The upper part of a robot pipette module needs a rear housing, 1,500 a year, around a 28 mm square motor and a 35 mm wide circuit board; a metal frame inside, also 35 mm wide, takes all working loads. Measured from the housing's lower end and the robot's mount face, the frame's back lies 2.8 mm in front of the mount. Its 32 mm wide pad, from 28 to 120 mm up, must reach the mount through the housing, which stays 0.3 mm clear of it. M2.5 screws pass through the frame 19 and 161.5 mm up, 13 mm either side of centre, into a front lid that meets this part 27.3 mm from the mount. At the top, 176 mm up, a ribbon plug needs an opening 21 mm wide from the board's face, 12.4 mm from the mount. The lower end opens into a wider cover. Outside width is limited to 50 mm, and the surface is wiped with 70% ethanol.

Since the frame takes the loads, this is only a cover, and moulded ABS with 2 mm walls is enough. I make it a tub 42 mm wide and 27 mm deep, open toward the lid and at its lower end, with 1° of draft so that it leaves the mould straight.

A 93 x 33 mm window in the back clears the frame's pad by 0.5 mm all round, so the robot never clamps plastic. Four low bosses, 0.5 mm high, rest on the frame's back. The screws pass through them from countersinks whose heads lie 0.1 mm under the surface.

The ribbon's opening is a notch that runs out to the rim, so the mould needs no side core; the lid can close what the plug leaves free. A lip 1.5 mm high round the rim locates the lid, with 0.15 mm of play.

The model, in build123d:

```python
"""Body.

X runs upward, and the lower end is at 157. Z runs from the joint with the lid toward the robot's mount: the back is at 27, the mount at 27.3.
SPINE_Z, BASE_Z and BOARD_Z run the other way, toward the lid, from a plane 16.8 mm in front of the mount. The spine is the metal frame.
"""

from math import radians, tan
from build123d import *

THICK = 33
HALF = THICK / 2
BODY_X = 157
END_X = 333
BODY_W, BODY_R, LID_H = 42, 3, 6
END_R = 1
WALL, DRAFT, FINE_DRAFT = 2, 1, 0.6
ROOT_R = 0.5  # inside corners
LIP_H, LIP_PLAY, LIP_SHORT = 1.5, 0.15, 3  # the lip's height, its play in the lid, and how far it stops short of the lower end
BODY = (BODY_X, END_X, BODY_W, THICK - LID_H, BODY_R)
M25_CLEAR = 2.8
SINK_D, SUNK = 5.6, 0.1  # ISO 10642 head, and how far it lies under the face
BOSS_D = 8
SPINE_Z = -14
BASE_Z = -9
HIGH_PAD = (185, 277, 32)
PAD_PLAY = 0.5
LID_POSTS = [(x, s * 13) for x in (176, 318.5) for s in (1, -1)]  # one screw holds body, spine, spacer and lid
BOARD_T = 1.6
SPACER_L = 3
BOARD_Z = BASE_Z + SPACER_L + BOARD_T
WINDOW_W = 22
UP = (Align.CENTER, Align.CENTER, Align.MIN)
DOWN = (Align.CENTER, Align.CENTER, Align.MAX)


def lean(height, angle):
    return height * tan(radians(angle))


def posts(places, d, root, end, mode=Mode.ADD):
    """Drafted posts or cored holes, d across at the level root."""
    r0, r1 = d / 2, d / 2 - lean(abs(end - root), FINE_DRAFT)
    with Locations(*[(x, y, min(root, end)) for x, y in places]):
        Cone(*((r0, r1) if end > root else (r1, r0)), abs(end - root), align=UP, mode=mode)


def countersinks(face, places):
    with Locations(face), Locations(*places):
        CounterSinkHole(M25_CLEAR / 2, SINK_D / 2 + SUNK, counter_sink_angle=90)


def field(sizes, z0, z1, play=0, radius=0, mode=Mode.ADD):
    """A pad, bay or window on the middle line: (from, to, width), so much larger all round."""
    x0, x1, width = sizes
    with BuildSketch(Plane.XY.offset(z0), mode=Mode.PRIVATE) as plan, Locations(((x0 + x1) / 2, 0)):
        Rectangle(x1 - x0 + 2 * play, width + 2 * play)
        if radius:
            fillet(plan.vertices(), radius)
    extrude(plan.sketch, amount=z1 - z0, mode=mode)


def drafted(width, height, radius, z0, z1, angle, x=0, y=0):
    """A block of that section at the level z0, which narrows toward z1."""
    base = Plane((x, y, z0), x_dir=(1, 0, 0), z_dir=(0, 0, z1 - z0))
    with BuildPart(mode=Mode.PRIVATE) as block:
        with BuildSketch(base):
            if radius:
                RectangleRounded(width, height, radius)
            else:
                Rectangle(width, height)
        extrude(amount=abs(z1 - z0))
        draft(block.faces().filter_by(Plane.XY, reverse=True), base, angle)
    return block.part


def tray(x0, x1, width, depth, radius=0, end_radius=0):
    """A drafted block that stands on the parting plane, rounded along its sides and round its upper end."""
    with BuildPart(mode=Mode.PRIVATE) as block:
        add(drafted(x1 - x0, width, 0, 0, depth, DRAFT, (x0 + x1) / 2))
        if radius:
            fillet(block.edges().filter_by(Axis.X).group_by(Axis.Z)[-1], radius)
        if end_radius:
            fillet(block.faces().sort_by(Axis.X)[-1].edges().filter_by(lambda e: e.center().Z > 0.1), end_radius)
    return block.part


def room(x0, x1, width, depth, radius):
    """The inside of a shell, which is open at its lower end."""
    return tray(x0 - 30, x1 - WALL, width - 2 * WALL, depth - WALL, radius - WALL, ROOT_R)


def ribbon_notch():
    """The opening for the header in the body's top end; a tongue of the lid closes it above the header."""
    return tray(END_X - 2 * WALL, END_X + 30, WINDOW_W, HALF - LID_H - BOARD_Z + 0.5)


def shell(sizes, lip):
    """A half shell, open downward, with a lip or the rebate for one."""
    x0, x1, width, depth, radius = sizes
    with BuildPart(mode=Mode.PRIVATE) as half:
        add(tray(*sizes, END_R))
        add(room(*sizes), mode=Mode.SUBTRACT)
        play = LIP_PLAY / 2 if lip else -LIP_PLAY / 2
        start, inset = x0 + LIP_SHORT + play, WALL / 2 + play
        with BuildSketch(), Locations((start, 0)):
            Rectangle(x1 - inset - start, width - 2 * inset, align=(Align.MIN, Align.CENTER))
            if lip:
                Rectangle(x1 - WALL - start, width - 2 * WALL, align=(Align.MIN, Align.CENTER), mode=Mode.SUBTRACT)
        extrude(amount=-LIP_H if lip else LIP_H + LIP_PLAY, mode=Mode.ADD if lip else Mode.SUBTRACT)
    return half.part


back = THICK - LID_H
floor = back - WALL
with BuildPart() as body:
    add(shell(BODY, lip=True))
    add(ribbon_notch(), mode=Mode.SUBTRACT)
    with Locations((END_X, 0, 0)):
        Box(4 * WALL, WINDOW_W, LIP_H, align=DOWN, mode=Mode.SUBTRACT)
    posts(LID_POSTS, BOSS_D, floor, back - HALF - SPINE_Z)
    countersinks(Pos(0, 0, back), LID_POSTS)
    field(HIGH_PAD, floor, back, PAD_PLAY, ROOT_R, Mode.SUBTRACT)

result = body.part
```
